Please design the dust strip that covers the slot along the top of an air cylinder's barrel. Measure from the middle of the barrel, on the slot's centreline.

The strip lies in a recess 14 mm wide, whose depth will be made to suit your thickness. Two magnet strips, each 3 mm wide and centred 5.35 mm either side of the slot, lie flush with the recess floor and must hold it down. At ±412 mm an M3 screw passes through it under a clamp. The end pockets are 16.8 mm wide and stop at ±420.4 mm, with corners rounded to 3.4 mm. The fitter has to be able to take up slack at these screws.

A carriage lifts it by 4.2 mm and lays it back at every pass, bending it to a radius of 60 mm both ways, for two million double strokes. The hall is full of paper dust. We build 2,000 cylinders a year.

Magnets have to hold the strip, which rules out the usual austenitic stainless steels. Martensitic 420 is magnetic, and it can be bought as hardened and tempered spring strip, so nothing is heat-treated after cutting.

Thickness follows from the bending: 200,000 x 0.15 / (2 x 60) = 250 MPa at 0.15 mm. Hardened strip with dressed edges should stand that, though life must be tested. At 13 mm wide it covers both magnets, whose outer edges are 13.7 mm apart, almost fully and keeps 0.5 mm a side in the recess.

It is 839 mm long, 0.9 mm short of each pocket's end. The two holes are 4.5 mm for M3 screws, so each end can shift 0.75 mm inward. Outward, its square corners meet the pocket's rounded ones after 0.55 mm, or after 0.25 mm if the strip lies against one side of the recess. The carriage's lift draws each end in by about 0.3 mm, so at least 0.5 mm of pull is left at each end to take up slack. One press stroke shears the strip from the coil and pierces the holes on both sides of the cut, so the tool is short although the part is long.

The model, in CadQuery:

```python
"""Outer band."""

import cadquery as cq

STROKE = 655
DEAD_LENGTH = 215
END_X = (STROKE + DEAD_LENGTH) / 2
OUTER_W, OUTER_T = 13, 0.15
CLAMP_U = 15
CLAMP_SCREW_U = 23
BAND_X = END_X - CLAMP_U - 0.5
SIDES = (-1, 1)

band = (
    cq.Workplane("XY")
    .box(2 * BAND_X, OUTER_W, OUTER_T, centered=(True, True, False))
    .faces(">Z")
    .workplane(origin=(0, 0, OUTER_T))
    .pushPoints([(s * (END_X - CLAMP_SCREW_U), 0) for s in SIDES])
    .hole(4.5)  # wide, to set the slack
)

result = band
```
